The drone's electronics bay is shut by a plastic nose cover, and the joint has to keep dust and splashes out (IP54). Please design the seal.

The cover's lower edge is flat, closed and 2.5 mm wide. It roughly follows a line whose corners, measured ahead of the frame's middle and out from the centreline, lie at 402 and 76 mm, 349 and 160 mm, and 196 and 180 mm, the same on both sides, with straight runs between. The cover's walls lean inward, so the outside of its edge lies 0.7 mm inside this line in front and 0.8 to 0.9 mm along the sides. At the two front corners it bulges instead, up to 2.4 mm beyond the line, and there the inside of its edge lies only 0.4 mm within the line. Below it are an aluminium deck and, further forward, the edge of a plastic tray, level with each other but with a seam between. The tray's edge is 2.5 mm wide too, with its outside on the line.

Hard stops hold cover and deck 1.9 mm apart when the screws are tight, so the seal can't set the gap. The screws are only M4 and the cover is flexible. It comes off at every arm repair and the seal should stay with it. 300 aircraft a year.

A flexible cover with few screws can't squeeze solid rubber evenly, so the seal is soft foam. At 3 mm thick it is pressed to the fixed 1.9 mm gap, by 37 % of its height. That takes up warp in the cover and the small step at the seam below.

It is one closed ring, laser-cut from self-adhesive sheet. Strips would be cheaper in material but would leave a butt joint at each corner, where water gets in. The adhesive holds it to the cover, so it comes away with it.

The outer line is set in from the line given, by 0.7 mm in front and 1 to 1.1 mm along the sides, with 4 mm corner radii. On the line itself, 0.7 to 0.9 mm of foam would stand out from under the cover's leaning walls, where it shows and can peel. Set in, the foam ends flush with the cover's edge or up to 0.3 mm inside it. At the rear it stays on the line, as the cover's edge does. The ring is 7 mm wide, although the edge above is only 2.5 mm. The rest reaches inward, so the seal still covers the joint if the cover sits slightly off.

At the two front corners the seal can't keep water out under the cover described: the cover bulges there, and the inside of its edge lies only 0.4 mm within the line, short of the foam. A ring that reached further out would not help, as the tray's edge below ends at the line. The cover's designer is therefore asked to draw the front corners back to the straight runs, by up to 3.2 mm, with the full 2.5 mm wall and the same lean as the sides. The seal is drawn for that cover, which squeezes at least 1.4 mm of its width against the tray's edge. Until the cover is changed, the joint leaks at these corners, and neither piece should be made.

CAD program (CadQuery, mm):

```python
"""Cover gasket."""

import cadquery as cq

FOAM_T = 3
GASKET_W = 7
NOSE_R = 4
NOSE_RIM = [(-402, 76), (-349, 160), (-196, 180)]
EDGE_IN = (0.7, 1)  # the cover's walls lean, so the foam is set in from the rim, in front and at the sides


def both_sides(half):
    """Corners of one side, followed by their twins on the other."""
    return half + [(x, -y) for x, y in half[::-1]]


def flat_cover_gasket():
    rim = both_sides([(min(x + EDGE_IN[0], NOSE_RIM[-1][0]), y - EDGE_IN[1]) for x, y in NOSE_RIM])  # the rear stays on the rim
    opening = cq.Workplane("XY").polyline(rim).close().offset2D(-GASKET_W).extrude(FOAM_T)
    return (
        cq.Workplane("XY")
        .polyline(rim)
        .close()
        .extrude(FOAM_T)
        .edges("|Z")
        .fillet(NOSE_R)
        .cut(opening)
    )


result = flat_cover_gasket()
```
